- The eye in the root of a folding drone propeller blade. The blade is moulded round it in glass-filled nylon.
- It turns on a ground steel bush, 9.98 mm across, when the blade swings out or is stowed.
- Hub and strap stand 16 mm apart along the bush. Two 1 mm washers and a disc spring, 0.8 mm high as fitted, share that space with the eye.
- The nylon root is 32 mm across and 12.8 mm high, and should stay clear of the washers.
- Pull along the blade: 3.1 kN at full speed. Lift along the bush: 105 N.
- It must survive hot nylon at moulding pressure, and must not slide out of the root later.
- 3,600 a year.

What remains between the washers and the spring is 16 - 2 - 0.8 = 13.2 mm, and that is the insert's length. It stands 0.2 mm proud of the nylon at each face, so the washers rub on metal and the friction does not change as the plastic creeps.

The bore is reamed to 10.1 mm, a running fit on the bush. The pull spreads over 10 x 13.2 mm, which is 24 MPa. Hard anodising gives the aluminium a surface that can stand the swinging.

Outside, 18 mm leaves almost 4 mm of wall, stiff enough for moulding pressure, and still leaves 7 mm of nylon round it. A smooth cylinder could creep out along the bush, so a collar 25 mm across and 2 mm thick sits at mid-length, buried in the nylon. Lift on its face is under 0.5 MPa.

Everything is round, so it is turned from 6061-T6 bar: one side and the bore first, then the other side of the collar.

CAD program (CadQuery, mm):

```python
"""Root insert."""

import cadquery as cq

BUSH_D = 10
EYE_INSERT, INSERT_FACES, INSERT_COLLAR = (18, BUSH_D + 0.1), (-5, 8.2), (25, 2)  # moulded into the blade's root, and keyed by its collar


def insert_body(bore):
    (low, high), outside, (collar, width) = INSERT_FACES, EYE_INSERT[0], INSERT_COLLAR
    middle = (low + high) / 2
    return (
        cq.Workplane("XY", origin=(0, 0, low))
        .circle(outside / 2)
        .circle(bore / 2)
        .extrude(high - low)
        .union(
            cq.Workplane("XY", origin=(0, 0, middle - width / 2))
            .circle(collar / 2)
            .circle(bore / 2)
            .extrude(width)
        )
    )


result = insert_body(EYE_INSERT[1])
```
